- **Job:** carry an exoskeleton's curved shin shell on the end of a flat bar that comes from the leg's tube.
- **Datum:** middle of the shell's flat front, which is 40 mm wide.
- **Shell:** two standoffs, 7.1 mm in diameter with M4 threads, stand 3.5 mm out of it at 23 mm above and below the middle. The shell must bed flat, not hang on the standoffs.
- **Bar:** 14 mm high and 9 mm thick, lying across the middle, with two countersunk M4 holes 16 mm apart. It can be set 5 to 8 mm ahead of the shell.
- **Load:** the shin pushes forward with 625 N. At worst all of it lands on the upper half of the shell, centred 33.5 mm above the middle.
- **Over it:** soft straps cross the area of the standoffs, so any heads there should be low.
- **Quantity:** 80 a year.

A plate of 30 × 74 × 6 mm spreads the narrow bar's support over the shell. It is milled from 6061-T6, because it needs stepped holes on one side.

The worst load bends it over the bar's upper edge, 7 mm from the middle: 625 × (33.5 − 7) = 16.6 N m. If the plate takes all of that alone, its section of 30 × 6² / 6 = 180 mm³ sees 92 MPa, a third of the yield of 276.

On the shell side, two recesses of 7.5 mm diameter and 3.6 mm depth go over the standoffs. They are 0.1 mm deeper than the standoffs are tall, so the plate clamps the shell itself. Clearance holes lead on to the front for low-headed M4 screws.

Two M4 threads, 16 mm apart across the middle, take the bar's screws through the full 6 mm. The corners are rounded to 4 mm for the straps.

The part in CadQuery (millimetres):

```python
"""Shin mount. The middle of the shell's flat front is at (0, -80, 0); -y is forward and z is up."""

import cadquery as cq

SHIN_FRONT = -80
SHELL_THICK = 2.5
CLEAR = {4: 4.5}

MOUNT_THICK = 6
STANDOFF_D = 7.1
STANDOFF_LENGTH = 6
SHELL_SCREWS = [(0, z) for z in (-23, 23)]


def make_shin_mount():
    return (
        cq.Workplane("XY")
        .box(30, MOUNT_THICK, 74)
        .edges("|Y")
        .fillet(4)
        .translate((0, SHIN_FRONT - MOUNT_THICK / 2, 0))
        .faces(">Y")
        .workplane(origin=(0, SHIN_FRONT, 0))
        .pushPoints(SHELL_SCREWS)
        .cboreHole(CLEAR[4], STANDOFF_D + 0.4, STANDOFF_LENGTH - SHELL_THICK + 0.1)
        .faces("<Y")
        .workplane(origin=(0, SHIN_FRONT, 0))
        .pushPoints([(x, 0) for x in (-8, 8)])
        .hole(4)
    )


result = make_shin_mount()
```
